The rear of a robot's connector box, 220 mm wide and 156 mm high, needs a removable wall that carries the power socket. From the box's centre, six M4 nuts sit 100 mm to either side, at mid-height and 62 mm above and below, behind a soft gasket. The socket needs an opening of 35 × 112 mm and four M4 screws on 32 × 130 mm; its flange is 43 × 140 mm, and the cable's hood is 57 mm wide and stands 104 mm out. The robot's elbow, a drum of 98 mm radius, swings past behind: at its closest, the drum's axis is 107 mm behind the wall's outer face and 101 mm above the centre. Expect weld spatter, and 300 a year.

The elbow decides where the socket goes. Standing upright, its 140 mm flange would reach at least 62 mm above the centre, and a hood as long as the 112 mm opening would end only 53 mm below the drum's axis, well inside its 98 mm radius. So I lay the socket level, 44 mm below the centre. The hood's top edge is then 117 mm below the drum's axis and clears the drum by 19 mm.

The plate is flat, 220 × 156 × 3 mm, and covers the box's whole end, so the gasket is pressed all round. Six 4.5 mm holes take its screws. The socket's four holes are 5.4 mm, for self-clinching nuts on the back, so the socket can be changed from outside.

The flat blank is laser-cut from DC01 and needs no bends. The nuts' holes are drilled to 5.4 mm, at most 0.08 mm over, so that the sheet flows into the nuts' grooves and grips them when they are pressed in. Tumbling breaks the edges before painting. The seats of the six screws' heads are masked from the paint: on its gasket, the plate is earthed through these screws.

The model, in FreeCAD:

```python
"""Connector plate. The origin is its centre, on the gasket's side; +y points down and +z out of the box."""

import FreeCAD as App
import Part
from FreeCAD import Vector

CLEARANCE = {3: 3.4, 4: 4.5, 5: 5.5, 6: 6.6, 8: 9, 10: 11, 12: 13.5, 16: 18}
CLINCH = {3: (4.2, 6.3, 1.5), 4: (5.4, 7.9, 2), 6: (8.7, 11, 4)}  # self-clinching nuts: hole, body, height


def grid(across, up):
    """The four corners of a rectangle about the origin."""
    return [(i * across / 2, j * up / 2) for i in (-1, 1) for j in (-1, 1)]


NECK_WIDE = 220  # the rear of the base, which carries the connector box
BOX_LOW = 16
BOX_TOP = 172
BOX_HIGH = BOX_TOP - BOX_LOW
BOX_MID = (BOX_LOW + BOX_TOP) / 2
PLATE_THICK = 3
PLATE_HOLES = [(i * 100, j * 62) for i in (-1, 1) for j in (-1, 0, 1)]
SOCKET_CUT = (35, 112, 2)
SOCKET_SCREWS = grid(32, 130)
POWER_SOCKET_Z = 50


def plate(width, height, corner, thick, x=0, y=0, z=0):
    """A plate with round corners, centred on x, y and standing on z."""
    box = Part.makeBox(width, height, thick, Vector(x - width / 2, y - height / 2, z))
    return box.makeFillet(corner, [e for e in box.Edges if e.BoundBox.ZLength > thick / 2])


def holes(spots, d):
    """Cylinders that drill through the plate at spots."""
    return [Part.makeCylinder(d / 2, PLATE_THICK + 2, Vector(x, y, -1)) for x, y in spots]


panel = plate(NECK_WIDE, BOX_HIGH, 3, PLATE_THICK)

# The power socket lies with its long side along x
socket_y = BOX_MID - POWER_SOCKET_Z
across, along, corner = SOCKET_CUT
power_cut = plate(along, across, corner, PLATE_THICK + 2, 0, socket_y, -1)
power_holes = [(v, socket_y + u) for u, v in SOCKET_SCREWS]

result = panel.cut([power_cut, *holes(PLATE_HOLES, CLEARANCE[4]), *holes(power_holes, CLINCH[4][0])])
Part.show(result)
```
